Flat cables leave a tester's docking board in two open grooves in the head plate. Technicians work above them, so they need a cover that comes off quickly when the board is changed.

Datum: probing centre and the plate's floor. The grooves run rearward from 128 to 225 on each side and are 14 deep. At y 410 a cable clamp fills each to 0.5 below the floor. The board's frame reaches back to y 345, 38 above the floor. In its middle, out to ±92, an end bar hangs 10 above the floor and reaches back to y 361. A closing bar begins at y 428. M4 threads are ready at x ±235, y 388.

It must bear a resting hand, and no edge may cut a cable. Twenty a year.

The cover only has to bridge two grooves, each 97 mm wide, and lies on solid floor everywhere else. A flat strip of 1.5 mm steel sheet does that under a hand. It is laser-cut, with no folds, and painted.

It is 490 mm long, so one piece covers both grooves and reaches past the screws. From front to rear it spans y 348 to 426. Its middle tucks 13 mm under the end bar, and over the grooves only 3 mm stay open behind the board's frame. The bar hangs 8.5 mm above the sheet, so the lid can be tilted and drawn out. At the rear, 2 mm remain to the closing bar.

Two M4 button screws hold it, for quick removal and low heads. The corners have a 3 mm radius to spare hands, but they lie 20 mm outside the grooves. The long front and rear edges cross the cables, and left square by the laser they could cut one. So the whole outline is deburred and rounded to 0.5 mm, above and below, before painting. The screw holes lie outside the grooves and are only deburred. The clamps stay 0.5 mm below the floor, so the lid lies flat.

The part in CadQuery (millimetres):

```python
"""Ribbon lid. The origin lies on the plate's floor at x 0, y 345, under the rear edge of the board's frame."""

import cadquery as cq

CLEARANCE = {2.5: 2.9, 3: 3.4, 4: 4.5, 5: 5.5, 6: 6.6, 8: 9, 10: 11, 12: 13.5, 16: 17.5}


def pm(half, centre=0):
    """Two places, half to each side of centre."""
    return centre - half, centre + half


BAR_Y = (-418, 444)
DOCK_Y = 345
RIBBON_X = (128, 225)
RIBBON_LID_T = 1.5
EDGE_R = 0.5  # above and below, since the long edges cross the cables

width = 2 * (RIBBON_X[1] + 20)
front, back = 3, BAR_Y[1] - 18 - DOCK_Y

result = (
    cq.Workplane("XY")
    .center(0, (front + back) / 2)
    .rect(width, back - front)
    .extrude(RIBBON_LID_T)
    .edges("|Z")
    .fillet(3)
    .faces("|Z")
    .edges()
    .fillet(EDGE_R)
    .cut(
        cq.Workplane("XY")
        .pushPoints([(x, 388 - DOCK_Y) for x in pm(RIBBON_X[1] + 10)])
        .circle(CLEARANCE[4] / 2)
        .extrude(RIBBON_LID_T)
    )
)
```
